- Closes the service opening in the rear wall of a laboratory furnace's chamber, and carries the fan that cools the gap behind it.
- Datum: the opening's centre, seen from outside. The opening is 122 mm wide and 500 mm high.
- The wall has eight M4 threads at x = ±69, y = ±75 and ±225. Welding can shift them a little.
- Fan: 120 mm square, 38 mm deep, 0.55 kg, with M4 threads on a 105 mm square. It sits inside and blows inward. The air leaves partly through the chamber's roof, so it must enter low.
- Behind the opening are 230 V terminals: no finger may reach them, and opening must need a tool. The cover needs its own M5 earth point.
- Free wall: 83 mm from the centre toward +x, 88 mm toward -x, 270 mm upward.
- Indoors, outer surface at most 70 °C. Sixty a year.

The cover only has to close a flat opening and hold a 0.55 kg fan, so it is a flat plate of 1.5 mm DC01, laser-cut and powder-coated, with no folds.

- **Outline:** 152 x 530 mm overlaps the opening by 15 mm all round.
- **Screw holes:** eight of 5.5 mm give each M4 screw 0.75 mm of play each way, which takes up the welded wall's scatter.
- **Fan:** its centre is 180 mm below the middle, so air enters low and sweeps upward. The 120 mm frame passes the 122 mm opening with 1 mm each side.
- **Grille:** fifteen slots 4.5 mm wide at 7 mm pitch are cut straight into the plate, so no separate guard is needed. They are too narrow for a finger, yet open about 62 cm², or 63 % of their 112 mm circle.
- **Earth:** one 5 mm hole takes a pressed-in M5 stud that points inward. The powder coat is masked round it on the inner face, so that the earth connection meets bare steel.

The part in build123d (millimetres):

```python
"""Hatch cover."""

import math
from build123d import *

THIN = 1.5
CLEAR = {3: 3.4, 4: 4.5, 5: 5.5, 6: 6.6, 8: 9}
WIDE = {3: 4, 4: 5.5, 5: 6.5, 6: 8, 8: 10}  # across bends and welds
Z = Vector(0, 0, 1)
BOTH = (-1, 1)
FAN_BOLTS = 105
HATCH_COVER = (152, 530)
HATCH_FAN_AT = (0, -180)
HATCH_EARTH_AT = (-40, -80)
HATCH_SCREWS = [(s * 69, v) for s in BOTH for v in (-225, -75, 75, 225)]
UPWARD = (Align.CENTER, Align.CENTER, Align.MIN)
CUT = Mode.SUBTRACT


def slab(w, h, z0, z1, r=0, at=((0, 0),), mode=Mode.ADD):
    """Rectangles with corners of radius r, from z0 to z1."""
    with BuildSketch(Plane.XY.offset(z0)) as outline:
        with Locations(*at):
            RectangleRounded(w, h, r) if r else Rectangle(w, h)
    extrude(outline.sketch, z1 - z0, mode=mode)


def rods(starts, way, d, length, mode=Mode.ADD):
    with Locations(*[Plane(start, z_dir=way) for start in starts]):
        Cylinder(d / 2, length, align=UPWARD, mode=mode)


def disc(d, z0, z1, at=((0, 0),), mode=Mode.ADD):
    rods([(x, y, z0) for x, y in at], Z, d, z1 - z0, mode)


def bore(d, z0, z1, at=((0, 0),)):
    disc(d, z0, z1, at, CUT)


def corners(pitch, at=(0, 0)):
    return [(at[0] + a * pitch / 2, at[1] + b * pitch / 2) for a in BOTH for b in BOTH]


def fan_grille(at):
    bore(CLEAR[4], 0, THIN, corners(FAN_BOLTS, at))
    with BuildSketch() as grille:
        for u in range(-49, 50, 7):
            with Locations((at[0] + u, at[1])):
                SlotOverall(2 * round(math.sqrt(56 ** 2 - u ** 2)), 4.5, rotation=90)
    extrude(grille.sketch, THIN, mode=CUT)


with BuildPart() as p:
    slab(*HATCH_COVER, 0, THIN, 4)
    bore(WIDE[4], 0, THIN, HATCH_SCREWS)
    bore(5, 0, THIN, [HATCH_EARTH_AT])
    fan_grille(HATCH_FAN_AT)

result = p.part
```
